The silver cockpit of a jet-shaped toy drone sits on the nose of a thin olive shell. Along the centreline, x runs aft and heights are from the floor. The seat is flat: it starts at x = -90, height 25.2, and rises aft at 4°. Behind it is a round propeller opening of 19.6 mm radius about x = -40, which must stay clear. The shell offers two 2.1 mm holes at x = -82 and -66, and between them, at x = -74, a 1.7 mm hole for a 1.4 × 5 tapping screw whose head bears at 25.2 from below. In a 100 g landing it pulls with less than 1 N, but children pick at it, and its silver must not peel. We need 100,000 a year.

The silver decides the material: paint holds on ABS without a primer. The canopy is moulded, then sprayed with its pegs and boss masked, so that paint does not tighten their fits.

It is a hollow bubble with a 0.95 mm wall, about 30 mm long and 12 wide, with its crest near 33. Its tail is cut to a 19.9 mm radius, which keeps it 0.3 mm back from the propeller opening.

Two 1.8 mm pegs reach down to 24 and stop it from turning; they have 0.15 mm of play a side and tapered ends. One 3 mm boss between them takes the screw from inside the shell, so nothing shows or can be undone from outside. The screw reaches about 3.9 mm into the boss, point included. Picking loads it far more than a landing: say a fingernail lifts the front edge with 20 N. The canopy then tips on its tail, 30 mm behind the nail and 14 mm behind the screw, which is pulled with 20 × 30 / 14 = 43 N. Without the 1.1 mm point, 2.8 mm of thread would have to shear π × 1.4 × 2.8 = 12 mm² of ABS, which takes about 120 N even at a cautious 10 MPa, so it holds. Above the seat, pegs and boss thicken upward for draft; below it the pegs stay straight for their fit, and at under 3 mm long they still leave the mould.

The part in CadQuery (millimetres):

```python
"""Canopy."""

import math
import cadquery as cq

ROTOR_X = 40
DUCT_R = 19.6
DRAFT = 1
SLOPE = math.tan(math.radians(DRAFT))
CANOPY_X, CANOPY_Z, CANOPY_RAKE = -90, 25.2, 4  # its seat starts here and rises aft
CANOPY_SEAT = cq.Plane(
    origin=(CANOPY_X, 0, CANOPY_Z),
    xDir=(math.cos(math.radians(CANOPY_RAKE)), 0, math.sin(math.radians(CANOPY_RAKE))),
    normal=(-math.sin(math.radians(CANOPY_RAKE)), 0, math.cos(math.radians(CANOPY_RAKE))),
)
CANOPY = [(-90.1, 0.7, 25.5), (-89.6, 1.8, 25.9), (-88.4, 3, 26.6), (-86, 4.3, 27.8), (-82, 5.5, 29.7), (-75, 6, 32.2), (-67, 5.7, 33.2), (-58, 4.9, 32.9)]
CANOPY_FULL = 2.2
CANOPY_ROOM_FROM = 3
CANOPY_GAP = 0.3  # its tail stands back from the opening
CANOPY_WALL = 0.95
PEGS = [(-82, 0), (-66, 0)]
PEG_D, PEG_END = 1.8, 24
CANOPY_SCREW = (-74, 0)
CANOPY_PILOT_TOP = 31.2
PILOT_D = 1.1
BOSS_D = 3
LEAD_IN = 0.3


def spun(profile):
    """A solid of revolution about z, from the radius and height of its outside, bottom to top."""
    points = [(0, profile[0][1]), *profile, (0, profile[-1][1])]
    return cq.Workplane("XZ").polyline(points).close().revolve(360, (0, 0), (0, 1))


def cone(radius, z, to, lean=SLOPE):
    """A drafted round body that has this radius at z and grows by lean toward the height to."""
    return spun(sorted([(radius, z), (radius + lean * abs(to - z), to)], key=lambda p: p[1]))


def arch(x, half, base, crest, full):
    """A section across x that stands on base and rises (or hangs) to crest; full: 2 is an ellipse."""
    rise, lean = crest - base, min(3 * SLOPE * abs(crest - base), half / 2)
    turns = [k * math.pi / 200 for k in range(201)]
    ups = [abs(math.sin(t)) ** (2 / full) if 0 < k < 200 else 0 for k, t in enumerate(turns)]
    fine = [cq.Vector(x, (half - lean * up) * math.copysign(abs(math.cos(t)) ** (2 / full), math.cos(t)), base + rise * up) for t, up in zip(turns, ups)]
    run = [0]
    for a, b in zip(fine, fine[1:]):
        run.append(run[-1] + (b - a).Length)
    points = [fine[0]]
    for k in range(1, 8):
        s = run[-1] * k / 8
        i = sum(r <= s for r in run) - 1
        points.append(fine[i] + (fine[i + 1] - fine[i]) * ((s - run[i]) / (run[i + 1] - run[i])))
    points.append(fine[-1])
    ways = [cq.Vector(0, -lean - abs(half) / 8, way * rise).normalized() * (run[-1] / 8) for way in (1, -1)]
    curve = cq.Edge.makeSpline(points, tangents=ways, parameters=list(range(9)), scale=False)
    return cq.Wire.assembleEdges([curve, cq.Edge.makeLine(points[-1], points[0])])


def even(rows, count):
    """Rows at even steps, on curves that pass through the given ones and never overshoot them."""
    steps = [math.dist(a[:3], b[:3]) for a, b in zip(rows, rows[1:])]
    rates = [[(v - u) / h for u, v in zip(a, b)] for a, b, h in zip(rows, rows[1:], steps)]
    slopes = [rates[0], *([2 * p * q / (p + q) if p * q > 0 else 0 for p, q in zip(a, b)] for a, b in zip(rates, rates[1:])), rates[-1]]
    out = []
    for i in range(count):
        s, k = i * sum(steps) / (count - 1), 0
        while k < len(steps) - 1 and s > steps[k]:
            s, k = s - steps[k], k + 1
        t, h = s / steps[k], steps[k]
        out.append([(1 + 2 * t) * (1 - t) ** 2 * a + t * (1 - t) ** 2 * h * p + t * t * (3 - 2 * t) * b + t * t * (t - 1) * h * q for a, b, p, q in zip(rows[k], rows[k + 1], slopes[k], slopes[k + 1])])
    return out


def fairing(rows):
    """A smooth body along x through rows of x, half width, crest, fullness and base."""
    sections = [arch(x, half, base, crest, full) for x, half, crest, full, base in even(rows, 24)]
    return cq.Workplane(obj=cq.Solid.makeLoft(sections))


def seat_z(x):
    return CANOPY_Z + (x - CANOPY_X) * math.tan(math.radians(CANOPY_RAKE))


def canopy_body(wall=0):
    """From a little under its seat, and cut off short of the propeller opening behind it; with a wall, the room inside it."""
    rows = CANOPY[CANOPY_ROOM_FROM:] if wall else CANOPY
    body = fairing([(x, half - wall, crest - wall, CANOPY_FULL, seat_z(x) - 0.1) for x, half, crest in rows])
    opening = cone(DUCT_R + CANOPY_GAP + wall, CANOPY_Z, CANOPY_Z + 10, 2 * SLOPE)
    return body.cut(opening.translate((-ROTOR_X, 0, 0)))


above_seat = cq.Workplane(CANOPY_SEAT).rect(100, 40).extrude(20)
inside = canopy_body().translate((0, 0, -CANOPY_WALL / 2))

canopy = canopy_body().intersect(above_seat).cut(canopy_body(CANOPY_WALL))

for x, y in PEGS:
    pin = spun([(PEG_D / 2 - LEAD_IN, PEG_END), (PEG_D / 2, PEG_END + LEAD_IN), (PEG_D / 2, seat_z(x))])
    peg = (
        cone(PEG_D / 2, seat_z(x), CANOPY_Z + 10)
        .translate((x, y, 0))
        .intersect(inside)
        .union(pin.translate((x, y, 0)))
    )
    canopy = canopy.union(peg)

boss = (
    cone(BOSS_D / 2, CANOPY_Z, CANOPY_Z + 10)
    .translate((*CANOPY_SCREW, 0))
    .intersect(inside)
    .intersect(above_seat)
)
pilot = cone(PILOT_D / 2 + 0.03, CANOPY_Z, CANOPY_PILOT_TOP, -0.6 * SLOPE)
canopy = canopy.union(boss).cut(pilot.translate((*CANOPY_SCREW, 0)))

result = canopy
```
